A battery swings down into its pod on the forearm, and this part keeps it there until the wearer pulls it toward the hand with one finger. Two per product, 300 a year.

Datum: pod's centre line; y away from the arm, z toward the hand, in mm.

- Tunnel in the pod: 12.24 wide, y 1.06 to 3.08, from z 54.5. The tray above it is closed up to z 73.9; beyond that is a gap 12.6 wide. The pod's crown ends at z 75.2.
- Stop: a fixed bar across the tunnel, 6.4 wide and 2.4 high, centred at z 71.7. It must end the travel of 2.4 both ways.
- Spring: diameter 1.7, fitted length 11, between the bar and this part. It pushes away from the hand, with 2 N at rest and 5 N drawn.
- Battery: end face at z 72.3, with a ledge at y 6 notched back to z 71.2. It arrives moving toward -y.

It slides in plastic without grease, so it is acetal. The side profile is moulded; the window through the tail is milled afterwards, which spares a slide in the mould.

The tail is 12 mm wide and 1.78 mm thick, with 0.12 mm of play all round in the tunnel. Its window is 4.8 mm high: the bar's 2.4 plus the travel of 2.4, so the bar stops it both ways. A narrower slot below, 1.9 mm wide, holds the spring and ends in a flat seat at z 59.5.

Beyond the tray the part rises to a hook that reaches 0.9 mm over the battery's ledge. Drawing it 2.4 mm clears that with room to spare. The hook's outer side slopes at 30° to the battery's path, so the arriving battery pushes it aside by itself.

The tab sweeps up and outward to z 77.8, 2.6 mm past the pod's crown, where a fingertip finds it.

The part in FreeCAD (millimetres):

```python
"""Catch. Pulled toward the hand, it frees the battery; the battery's edge pushes its hook aside on the way in, by a slope of 30 degrees."""

import math
import FreeCAD as App
import Part
from FreeCAD import Vector

CORE_DRAFT = 0.55
POD_TOP = 75.2
TRAY_T = 4
PACK_TOP = 72.3
PACK_LEDGE = 6
CATCH_HALF, CATCH_SWEEP, CATCH_CHIN, CATCH_TRAVEL = 6, ((6.4, 76.1), (10.4, 78.4)), (10, 75.8), 2.4  # the tab sweeps up from the pod's crown through these places (y, z)
TAIL_Y = (1.18, 2.96)
TAIL_END = 55
CATCH_NECK = 74
CATCH_HOOK = 0.9
CATCH_RAMP = 30
STOP_Z = 71.7
STOP_SHANK = (6.4, 2.4)
CATCH_SEAT = (3.2, 1.4)
CATCH_WINDOW_CORNER = 0.65
CATCH_SPRING_D = 1.7
CATCH_SPRING_LENGTH = 11


def lean(length, degrees):
    return length * math.tan(math.radians(degrees))


def unit(v):
    return v * (1 / v.Length)


def panel(u0, u1, v0, v1, radius=0):
    """A rectangle, with round corners if they have a radius, cut through the tail's thickness."""
    block = Part.makeBox(u1 - u0, TAIL_Y[1] + 1, v1 - v0, Vector(u0, 0, v0))
    if radius:
        corners = [e for e in block.Edges if e.BoundBox.YLength > TAIL_Y[1]]
        block = block.makeFillet(radius, corners)
    return block


CATCH_SPRING_END = STOP_Z - STOP_SHANK[1] / 2 - CATCH_SPRING_LENGTH


def catch_blank():
    hook, tip, ramp = PACK_LEDGE + 0.05, PACK_TOP - CATCH_HOOK, PACK_LEDGE + 2.4
    crest, lip = [Vector(0, *p) for p in CATCH_SWEEP]
    chin = Vector(0, *CATCH_CHIN)
    points = [Vector(0, y, z) for y, z in (
        (TAIL_Y[0], POD_TOP), (TAIL_Y[0], TAIL_END), (TAIL_Y[1], TAIL_END), (TAIL_Y[1], CATCH_NECK),
        (TRAY_T + 0.2, CATCH_NECK), (hook, PACK_TOP + 0.2), (hook, tip), (hook + 0.5, tip),
        (ramp, tip + lean(ramp - hook - 0.5, CATCH_RAMP)), (ramp, CATCH_NECK - 0.6))]

    # round the chin, between two straight lines
    radius = 1.5
    before, after = unit(chin - points[-1]), unit(lip - chin)
    turn = before.getAngle(after) / 2
    chin_start = chin - before * (radius * math.tan(turn))
    chin_end = chin + after * (radius * math.tan(turn))
    chin_mid = chin + unit(after - before) * (radius / math.cos(turn) - radius)

    # round the lip, between a straight line and the sweep
    radius = 0.4
    sweep = Part.Circle(lip, crest, points[0])
    centre, sweep_radius = sweep.Center, sweep.Radius
    inward = Vector(0, -after.z, after.y)
    q = lip + inward * radius - centre
    along = q.dot(after)
    setback = along + math.sqrt(along ** 2 - q.dot(q) + (sweep_radius + radius) ** 2)
    lip_centre = lip + inward * radius - after * setback
    lip_start = lip - after * setback
    lip_end = centre + unit(lip_centre - centre) * sweep_radius
    lip_mid = lip_centre + unit(lip_start + lip_end - lip_centre * 2) * radius

    edges = Part.makePolygon(points + [chin_start]).Edges + [
        Part.Arc(chin_start, chin_mid, chin_end).toShape(),
        Part.LineSegment(chin_end, lip_start).toShape(),
        Part.Arc(lip_start, lip_mid, lip_end).toShape(),
        Part.Arc(lip_end, crest, points[0]).toShape(),
    ]
    side = Part.Face(Part.Wire(edges))

    # the outline shrinks by the draft toward both flanks
    flank = side.makeOffset2D(-lean(CATCH_HALF, CORE_DRAFT), 2).Wires[0]
    return Part.makeLoft([flank.translated(Vector(-CATCH_HALF, 0, 0)),
                          side.OuterWire,
                          flank.translated(Vector(CATCH_HALF, 0, 0))], True, True)


half, wire = STOP_SHANK[0] / 2 + 0.2, CATCH_SPRING_D / 2 + 0.1
# one window for the stop, the spring, and the spring's flat seat
window = panel(-half, half, STOP_Z - STOP_SHANK[1] / 2 - CATCH_TRAVEL, STOP_Z + STOP_SHANK[1] / 2, CATCH_WINDOW_CORNER)
window = window.multiFuse([
    panel(-wire, wire, CATCH_SPRING_END, STOP_Z),
    panel(-CATCH_SEAT[0] / 2, CATCH_SEAT[0] / 2, CATCH_SPRING_END, CATCH_SPRING_END + CATCH_SEAT[1], CATCH_WINDOW_CORNER),
]).removeSplitter()

result = catch_blank().cut(window)
Part.show(result)
```
